Floor of a table clock's chassis: it ties the uprights to the base board and carries the circuits. Quantity: one. Coordinates are x, y in mm from the bowl's centre.

| Neighbour | Where |
|---|---|
| Side walls, tabs 10 x 3 | x -55 and 12, y ±51 |
| Servo panel, tabs 10 x 3 | x -20 and 15, y 9 |
| M4 tie screws, 40 N each | (-1.5, ±55.5) |
| M3 screws to the base | (-41, ±56.5) |
| M3 spring post, 4 N sideways | (-34, -8.3) |
| Driver board, M2 | x -31.95 and 23.95, y -38.5 and -19.5 |
| Clock board, M2 | (-55.8, 23), (-55.8, 45) |
| Charger stand, 35 x 19.6, centred at (30.5, -65.8), M2 | (16, -66), (46.5, -58.4) |

The tabs reach 3 mm down. The base below is open over x -62 to 30, y ±48, so the floor spans that gap. Dry indoor use.

Nearly everything here is a position, so a laser-cut sheet does the whole job in one setting. The tabs are 3 mm long, and 3 mm MDF lets them end flush with the underside, clear of the base. Boards and post weigh little, and the sheet rests on the base all round the opening.

Slots are 10.2 x 3.2 mm: 0.2 mm of play lets the walls drop in and leaves a thin glue line. Screw holes are plain clearance, 4.3, 3.2 and 2.2 mm, because every thread is in a nut below or above.

The main field is 122 x 124 mm. That leaves 4.3 mm of sheet outside the M4 holes, where the clamp load acts. Most of the charger stand lies beyond this field, so the floor runs on under it as a tongue 37 mm wide, which keeps the stand at the same level without a packing piece. Two more 3.2 mm holes lie at (-29.5, ±56.5).

CAD program (CadQuery, mm):

```python
"""Chassis floor."""

import cadquery as cq

SHEET = 3
PLAY = 0.2  # in tab holes and pivots
M4_HOLE, M3_HOLE, M2_HOLE = 4.3, 3.2, 2.2
WASHER = 0.5
M2_WASHER = 0.3
FLOOR_X, FLOOR_WIDTH = (-82, 40), 124
TONGUE_X, TONGUE_Y = (12.5, 49.5), (-75, -55)  # the floor runs on under the charger
FOOT_SCREW_X, SPARE_HOLE_X, FOOT_SCREW_Y = -41, -29.5, 56.5
WALL_Y = 51
FOOT_TAB, WALL_TABS_X = 10, (-55, 12)
TRAY_X = -1.5
TIE_Y = 55.5  # head and nut reach over the wall's edge
SHAFT_TOP = 12
HORN_HEIGHT = 4
HORN_SOCKET = 3
HORN_TOP = SHAFT_TOP - HORN_SOCKET + HORN_HEIGHT
PAIR_Y = -8.3
LINK_Y = PAIR_Y + SHEET + WASHER + 1.5 * PLAY
LIFT_EARS_Y = LINK_Y + SHEET / 2 + PLAY + M2_WASHER + HORN_TOP
PANEL_Y = LIFT_EARS_Y - SHEET / 2
PANEL_TABS_X = (-20, 15)
BIAS_POST_X = -34
CHARGER_AT = (30.5, -67, 12)
CHARGER_HOLE = (16, 8.6)
STAND_SCREW = (-14.5, 1)
PWM_AT = (-4, -29)
PWM_HOLES = (55.9, 19)
CLOCK_AT = (-44, 34)
CLOCK_HOLES = [(-11.8, -11), (-11.8, 11)]
SIDES = (-1, 1)
CORNERS = [(-1, -1), (1, -1), (1, 1), (-1, 1)]
FOOT_SCREWS = [(FOOT_SCREW_X, side * FOOT_SCREW_Y) for side in SIDES]
TIE_SCREWS = [(TRAY_X, side * TIE_Y) for side in SIDES]
STAND_BOLTS = [(CHARGER_AT[0] + x, CHARGER_AT[1] + y) for x, y in (STAND_SCREW, CHARGER_HOLE)]
BOARD_SCREWS = [(PWM_AT[0] + sx * PWM_HOLES[0] / 2, PWM_AT[1] + sy * PWM_HOLES[1] / 2) for sx, sy in CORNERS]
BOARD_SCREWS += [(CLOCK_AT[0] + x, CLOCK_AT[1] + y) for x, y in CLOCK_HOLES]

tongue = (
    cq.Workplane("XY")
    .moveTo(TONGUE_X[0], TONGUE_Y[0])
    .rect(TONGUE_X[1] - TONGUE_X[0], TONGUE_Y[1] - TONGUE_Y[0], centered=False)
    .extrude(SHEET)
)

floor = (
    cq.Workplane("XY")
    .moveTo(FLOOR_X[0], 0)
    .rect(FLOOR_X[1] - FLOOR_X[0], FLOOR_WIDTH, centered=(False, True))
    .extrude(SHEET)
    .union(tongue)
    .faces(">Z")
    .workplane(origin=(0, 0, 0))
    .pushPoints([(x, side * WALL_Y) for x in WALL_TABS_X for side in SIDES] + [(x, PANEL_Y) for x in PANEL_TABS_X])
    .rect(FOOT_TAB + PLAY, SHEET + PLAY)
    .cutThruAll()
    .pushPoints(TIE_SCREWS)
    .hole(M4_HOLE)
    .pushPoints(FOOT_SCREWS + [(SPARE_HOLE_X, side * FOOT_SCREW_Y) for side in SIDES] + [(BIAS_POST_X, PAIR_Y)])
    .hole(M3_HOLE)
    .pushPoints(BOARD_SCREWS + STAND_BOLTS)
    .hole(M2_HOLE)
)

result = floor
```
